Panels close the sides of the housing over a pot conveyor, and come off for service.

- The opening is 600 mm wide and 1,220 mm high, in a frame of 40 mm square tube.
- In each corner a tab, 42 mm long on both edges of the opening, lies 4 mm behind the frame's outer face. It has an M5 thread 19 mm from both edges of the opening.
- Nothing may stand proud of the frame but screw heads.
- Someone leaning on the middle with 100 N must not push it in by more than 15 mm.
- The frame is welded, so allow for an opening that is 2 mm out.
- It is wiped down with solvent.
- 36 a year.

Held only at its corners, a flat sheet is far too soft. As a beam between the upper and lower screws, 1.5 mm sheet would give about 100 mm under 100 N. With a 15 mm lip folded along each edge, the same sum gives about 6 mm, to which the sheet's dishing between the lips adds a few more. So the panel is 1.5 mm 304 stainless steel, cut by laser and folded on four sides, which also keeps sharp edges away from hands.

The lips stop 48 mm short of the opening's corners, because the tabs take up 42 mm there and the sheet must lie flat on them. Its outer face then sits 2.5 mm behind the frame's.

The panel is 594 × 1,214 mm, with 3 mm of gap all round for the welded frame. Its four holes are 8 mm for M5 screws, so each screw can sit 1.5 mm off centre. Holes of 6.6 mm would allow 0.8 mm, which is too little: the threads go with the opening's edges, and an opening 2 mm out in both width and height puts each thread 1 mm off both ways, or 1.4 mm in all. A stainless steel washer under each screw's head, 15 mm across, covers the hole wherever the screw sits. It is 1.2 mm thick, so it stays 1.3 mm behind the frame's face, and only the head stands proud.

CAD program (build123d, mm):

```python
"""Housing panel. The origin is the middle of its outer face, 2.5 mm behind the frame's; z points into the housing, and y up."""

from build123d import *

TUBE = 40
HALF = TUBE / 2
FLOOR_GAP, BASE_H = 120, 680
HATCH_H = 500
BASE_Z = FLOOR_GAP + HALF  # the centre lines of the rails
SILL_Z = BASE_Z + BASE_H + TUBE
HOUSING_Z = SILL_Z + HATCH_H + TUBE
HOUSING_H = HOUSING_Z - BASE_Z - TUBE
HOUSING_BAY = 600
SKIN, SKIN_R = 1.5, 1.5
PANEL_GAP = 3
PANEL_LIP = 15
PANEL_NOTCH = 48
TAB_HOLE = 19
PORT_W = 204
PORT_H = 230
PORT_R = 12
PANEL_HOLE = 8  # an M5 screw can sit 1.5 off centre, for an opening that is 2 out; a 15 mm washer covers it
Z = Vector(0, 0, 1)
CUT = Mode.SUBTRACT


def flange(start, end, height, t=SKIN, r=SKIN_R):
    """Folds a flange up from the edge of a sheet that lies on z = 0, to the left of start -> end."""
    along = Vector(end) - Vector(start)
    with BuildSketch(Plane(Vector(end), x_dir=along.cross(Z), z_dir=-along)) as section:
        with Locations((0, r + t)):
            Circle(r + t)
            Circle(r, mode=CUT)
            Rectangle(r + t, r + t, align=(Align.MIN, Align.MAX), mode=Mode.INTERSECT)
        with Locations((r, r + t)):
            Rectangle(t, height - r - t, align=Align.MIN)
    extrude(section.sketch, along.length)


def corners(x, y):
    return [(i * x, j * y) for i in (-1, 1) for j in (-1, 1)]


def panel_screws(width, height):
    return corners(width / 2 - TAB_HOLE, height / 2 - TAB_HOLE)


def panel(width, height, *patterns, port=None):
    """A folded panel for an opening; its lips stop short of the corners, where it lies on the tabs."""
    x, y = (v / 2 - PANEL_GAP - SKIN - SKIN_R for v in (width, height))
    lip_x, lip_y = (v / 2 - PANEL_NOTCH for v in (width, height))
    with BuildPart() as sheet:
        with BuildSketch():
            RectangleRounded(2 * x, 2 * y, 2)
            with Locations(*panel_screws(width, height)):
                Circle(PANEL_HOLE / 2, mode=CUT)
            if port:
                with Locations(port):
                    RectangleRounded(PORT_W, PORT_H, PORT_R, mode=CUT)
            for d, centres in patterns:
                with Locations(*centres):
                    Circle(d / 2, mode=CUT)
        extrude(amount=SKIN)
        for side in (-1, 1):
            flange((-side * lip_x, -side * y), (side * lip_x, -side * y), PANEL_LIP)
            flange((side * x, -side * lip_y), (side * x, side * lip_y), PANEL_LIP)
    return sheet.part


result = panel(HOUSING_BAY, HOUSING_H)
```
